Inside a machine cabinet, an upright holds one end of the plate on which the belt-drive motor is mounted. Sizes are in mm from the centre of its foot, x right, y back.
- It stands on a cross tie 40 wide in x. The table's underside is 666 above.
- The motor plate ends at x = 20, from y = -15 to 10 and from 320.5 to 520.5 high, and must be held there.
- Behind, the frame rails' flanges begin at y = 20.
- A belt guard's floor surrounds the post at height 552.5 and is cut to suit it.
- The belts pull the motor to the left with up to 1.6 kN: twice 32 N m / 0.04 m, at the motor's pull-out torque. Assume that the post takes all of it, at height 420.
- 800 a year, for dusty sites under a roof.

A closed tube resists both the belts' pull and the twist from a motor that sits in front of the plate. Rectangular tube of S235 only has to be sawn to 666 mm and drilled once, and the plate's end can be welded straight to its side.

The section is 40 x 30 x 1.5 mm. The 40 mm side lies along the belts' pull and matches the tie below. The 30 mm depth reaches back to y = 15, so 5 mm remain to the rails' flanges.

With the whole pull on this post, the moment is 1,600 × 420 × 246 / 666 = 248,000 N mm. The tube's section modulus is about 2,200 mm³, which gives 113 MPa, under half of the steel's 235 MPa yield.

Tie and table close both ends when they are welded on. A 5 mm hole in the rear wall, 20 mm above the foot, lets the heated air out, or it would blow through the last of the weld.

The model, in build123d:

```python
"""Motor post."""

from build123d import *

TABLE_Z = 760
TABLE_T = 2.5
FRAME_T = 1.5
UNDER_TABLE = TABLE_Z - TABLE_T
CAB_Z = 75
TIE_W = 40
TIE_H = 15
MOTOR_POST_W, MOTOR_POST_L, MOTOR_POST_VENT = 30, UNDER_TABLE - CAB_Z - FRAME_T - TIE_H, 20

with BuildPart() as part:
    with BuildSketch():
        RectangleRounded(TIE_W, MOTOR_POST_W, 2 * FRAME_T)
        RectangleRounded(TIE_W - 2 * FRAME_T, MOTOR_POST_W - 2 * FRAME_T, FRAME_T, mode=Mode.SUBTRACT)
    extrude(amount=MOTOR_POST_L)
    with Locations(Pos(0, MOTOR_POST_W / 2, MOTOR_POST_VENT) * Rot(-90, 0, 0)):
        Hole(5 / 2, 3)  # vent for welding

result = part.part
```
